A vertical motor shaft, 20 mm across, passes up through a plastic floor to a milk drum. Spilt milk creeping down the shaft must not reach the motor. Design the piece that spins with the shaft and throws it clear.

Take the drum's flat underside as datum and measure downward. The shaft's full diameter begins at 1.5, with its edge rounded 0.8. It has a groove from 2.9 to 4.3, 19.2 across at the bottom. The floor has a raised collar round the shaft, 24 in bore and 28 outside, whose top is at 8. The drum's underside is hollow there, with free room to radius 28.

A cross pin 18 long is already in the shaft above, and the piece has to pass over it. Speed 10,500 rpm; milk at 40 °C and rinsing water. 10,000 a year, fitted by hand.

Milk should leave the shaft above the collar and drip off outside it. A small cap does that: 36 across, with a skirt that hangs to 12 below the drum, so it overlaps the collar by 4. Between skirt and collar there are 2 mm, enough for a shaft on soft mounts.

I injection mould it in PP, which bends enough to snap on. The bead at its top stands 0.35 in from the shaft's surface and drops into the groove. Its bore there is 19.3, so it clears the 18 mm pin. Below the bead the bore is 0.04 a side tighter than the shaft, which keeps the cap from rattling.

Cold, it won't go on by hand. To open the 2.9 thick roof by 0.7, a ring of 20 by 36, takes 700 MPa x 0.036 / 2.3 = 11 MPa on the bore, or 2 kN in all, and at a friction of 0.2 that alone is 400 N of push. So it must be fitted hot, out of boiling water: PP is then about a fifth as stiff and the bore 0.2 wider, which leaves a seventh of the force.

Speed is no problem for so small a piece: 905 x 1100² x 0.018² gives 0.35 MPa. The skirt is 1.8 thick and parts at its drip edge, so no seam crosses the outside.

The part in CadQuery (millimetres):

```python
"""Deflector; z = 0 is its top, 3 below the drum's underside, and z points up."""

import cadquery as cq

SHAFT_D = 20
DEFLECTOR_R, DEFLECTOR_H, BEAD, BEAD_H = 18, 9, 0.35, 1.2  # its bead snaps into a groove of the shaft, and its skirt overlaps the floor's collar

r, skirt = SHAFT_D / 2 - 0.04, DEFLECTOR_R - 1.8
cap = (
    cq.Workplane("XZ")
    .polyline([
        (r, -BEAD_H),
        (SHAFT_D / 2 - BEAD, BEAD - BEAD_H),
        (SHAFT_D / 2 - BEAD, 0),
        (DEFLECTOR_R - 0.2, 0),
        (DEFLECTOR_R, -DEFLECTOR_H),
        (skirt, -DEFLECTOR_H),
        (skirt - 0.2, -2.9),
        (r, -2.9),
    ])
    .close()
    .revolve(360, (0, 0, 0), (0, 1, 0))
)
# the inner corner under the roof, then the outer rim of the top
cap = cap.edges(cq.selectors.RadiusNthSelector(2)).fillet(1)
cap = cap.faces(">Z").edges(cq.selectors.RadiusNthSelector(-1)).fillet(3)

result = cap
```
